- Front shell between an indoor robot's base and its waist; 2 a year.
- Datum: floor under the wheel axle, x forward, z up.
- Below: the nose cover, 235 to each side, ends at z 364.5. It has lugs for 2.9 mm tapping screws on each flank, at x −20 and 60, z 375.
- Behind: the upper rear shell starts at x −93. Its half width is 201 at z 547 and 154 at z 810; the lid below it is wider, and starts at x −96.
- Above: hip covers start at z 811.
- Inside: a stay on the column offers two tapping-screw posts at y ±36, z 540.
- The torso bows about an axis at x 30, z 865, by up to 107°. Round that axis it is a drum of radius 68, 114 wide. Above the drum its front face is 40 mm ahead of the axis and as wide; further up the torso it is wider and deeper.
- Warm air from the base has to get out. No belt may be within reach.

One smooth shell, 445 mm high and over 460 wide, is large for printing, and two a year don't pay for an injection mould. It is vacuum-formed from 5 mm ABS over a single mould, which leaves a wall of about 2.5 mm, then trimmed, drilled and painted.

It comes off the mould forward, so each flank widens by 8 mm toward the rear seam.

The bowing torso would hit a plain front. A scoop is sunk into its top, and under the torso the rim is routed on a slant that stays 1 mm clear at 107°.

Six 3.4 mm holes take the screws: two at the stay, which keep the large front from drumming, and two on each flank. Forty-eight 5 mm holes let warm air out and keep fingers off.

The part in CadQuery (millimetres):

```python
"""Skirt front."""

import math
import cadquery as cq

WAIST_X, WAIST_Z = 30, 865
LIMITS = {"waist": (-10, 103)}
WALL, SEAM = 2.5, 1.0
CREASE_Z = 365
SKIRT_TOP = 810
SKIRT_SEAM_X = -92
CLEAR = {2: 2.4, 3: 3.4, 4: 4.5, 5: 5.5, 6: 6.6, 8: 9.0}
Y = cq.Vector(0, 1, 0)
Z = cq.Vector(0, 0, 1)
FAR = 600


def plan(z):
    """u = x, v = y; looks up."""
    return cq.Plane.named("XY", (0, 0, z))


def front(x):
    """u = y, v = z; looks along +x."""
    return cq.Plane.named("YZ", (x, 0, 0))


def mirrored(half):
    """An outline that is symmetric about its u axis, from its corners at v >= 0."""
    return [*half, *((u, -v, *r) for u, v, *r in reversed(half) if v)]


def oblong(u0, u1, v0, v1, r=0):
    return [(u0, v0, r), (u1, v0, r), (u1, v1, r), (u0, v1, r)]


def outline(plane, corners, inset=0.0):
    """A wire on plane from corners (u, v, radius), with every side moved in by inset."""
    points, radii = [cq.Vector(c[0], c[1], 0) for c in corners], [c[2] if len(c) > 2 else 0 for c in corners]
    if sum(a.cross(b).z for a, b in zip(points, points[1:] + points[:1])) < 0:
        points, radii = points[::-1], radii[::-1]
    bends = []
    for k, (point, r) in enumerate(zip(points, radii)):
        come, go = (point - points[k - 1]).normalized(), (points[(k + 1) % len(points)] - point).normalized()
        turn = math.atan2(come.cross(go).z, come.dot(go))
        inward = Z.cross(come + go).normalized()
        point = point + inward * (inset / math.cos(turn / 2))
        r = r and max(r - math.copysign(1, turn) * inset, 0.5)
        run = r * abs(math.tan(turn / 2))
        bends.append((point - come * run, point + inward * math.copysign(r / math.cos(turn / 2) - r, turn), point + go * run))
    edges = []
    for (start, crown, end), following in zip(bends, bends[1:] + bends[:1]):
        if (end - start).Length > 1e-6:
            edges.append(cq.Edge.makeThreePointArc(start, crown, end))
        if (following[0] - end).Length > 1e-6:
            edges.append(cq.Edge.makeLine(end, following[0]))
    return cq.Wire.assembleEdges(edges).moved(cq.Location(plane))


def drill(body, plane, d):
    """A hole through the wall whose inside plane lies on."""
    return body.cut(cq.Workplane(plane).workplane(offset=-1).cylinder(WALL + 2, d / 2, centered=(True, True, False)))


STAY_Z = 540
OVERRUN = 4
FLANK_SCREWS = (-20, 60)                          # along the skirt's foot
SKIRT_ROWS = [(CREASE_Z, 179, 165, 103, 226, 62), (SKIRT_TOP, 99, 90, 50, 146, 46)]
SKIRT_DRAFT = 8                                   # each side widens by so much toward the seam
SCOOP_X, SCOOP_Z = 78, 748                        # the scoop that lets the waist bow
BELLY_X, BOW_STOP = 40, LIMITS["waist"][1] + OVERRUN
RIM_TRIM = cq.Plane(cq.Location((WAIST_X, 0, WAIST_Z), (0, 1, 0), BOW_STOP) * cq.Location(front(BELLY_X + SEAM)))


def between(low, high, z):
    return [a + (b - a) * (z - low[0]) / (high[0] - low[0]) for a, b in zip(low, high)]


def skirt_front_form(t, past=0):
    """The skirt's outside, t further in, and drawn on past its trimmed edges."""
    sections = []
    for z in (CREASE_Z - past, SKIRT_TOP + past):
        _, middle, cheek, corner, half, r = between(*SKIRT_ROWS, z)
        flare = SKIRT_DRAFT * (corner - SKIRT_SEAM_X + past + t) / (corner - SKIRT_SEAM_X)
        corners = mirrored([(middle, 0, 120), (cheek, half * 0.45, 220), (corner, half, r), (SKIRT_SEAM_X - past - t, half + flare)])
        sections.append(outline(plan(z), corners, t))
    hollow = cq.Solid.makeLoft([
        outline(front(SCOOP_X - t), oblong(-46, 46, SCOOP_Z + 8, SKIRT_TOP + 90, 14), -0.6 * t),
        outline(front(SCOOP_X + 50 - t), oblong(-71, 71, SCOOP_Z - 52, SKIRT_TOP + 90, 24), -0.6 * t)])
    form = cq.Workplane(obj=cq.Solid.makeLoft(sections, True)).cut(cq.Workplane(obj=hollow))

    top = SKIRT_TOP + past - 1
    scoop = [face.Edges() for face in form.faces().vals()
             if SCOOP_Z - 40 < face.Center().z < top and abs(face.Center().y) < 65]
    mouth = [edge for edge in form.edges().vals()
             if edge.Center().z < top and sum(any(edge.isSame(e) for e in edges) for edges in scoop) == 1]
    return form.newObject(mouth).fillet(7 - t)


VENTS, VENT_D = [(y, z) for y in range(7, 60, 14) for z in range(610, 690, 14)], 5        # the grille, which lets the base's warm air out


def skirt_seat(s, y=36, z=STAY_Z):
    """A place on the inside of the skirt's flat front, on side s, looking outward."""
    def point(across, height):
        _, middle, cheek, _, half, _ = between(*SKIRT_ROWS, height)
        return cq.Vector(middle + (cheek - middle) * across / (0.45 * half), s * across, height)
    normal = (point(y + 1, z) - point(y, z)).cross(point(y, z + 1) - point(y, z)).normalized() * s
    return cq.Plane(point(y, z) - normal * WALL, Y.cross(normal), normal)


def skirt_flank(s, x, z=CREASE_Z + 10):
    """A place on the inside of the skirt's flank, on side s, looking outward, with its v upward."""
    def point(along, height):
        _, _, _, corner, half, _ = between(*SKIRT_ROWS, height)
        return cq.Vector(along, s * (half + SKIRT_DRAFT * (corner - along) / (corner - SKIRT_SEAM_X)), height)
    across = (point(x - s, z) - point(x, z)).normalized()
    normal = across.cross(point(x, z + 1) - point(x, z)).normalized()
    return cq.Plane(point(x, z) - normal * WALL, across, normal)


HIP_SLOT = 60


def make_skirt_front():
    rim = cq.Workplane(RIM_TRIM).center(0, FAR / 2).rect(2 * HIP_SLOT, FAR).extrude(-BELLY_X)
    skirt = skirt_front_form(0).cut(skirt_front_form(WALL, 10)).cut(rim)
    for s in (1, -1):
        for plane in (skirt_seat(s), *(skirt_flank(s, x) for x in FLANK_SCREWS)):
            skirt = drill(skirt, plane, CLEAR[3])
        for y, z in VENTS:
            skirt = drill(skirt, skirt_seat(s, y, z), VENT_D)
    return skirt


result = make_skirt_front()
```
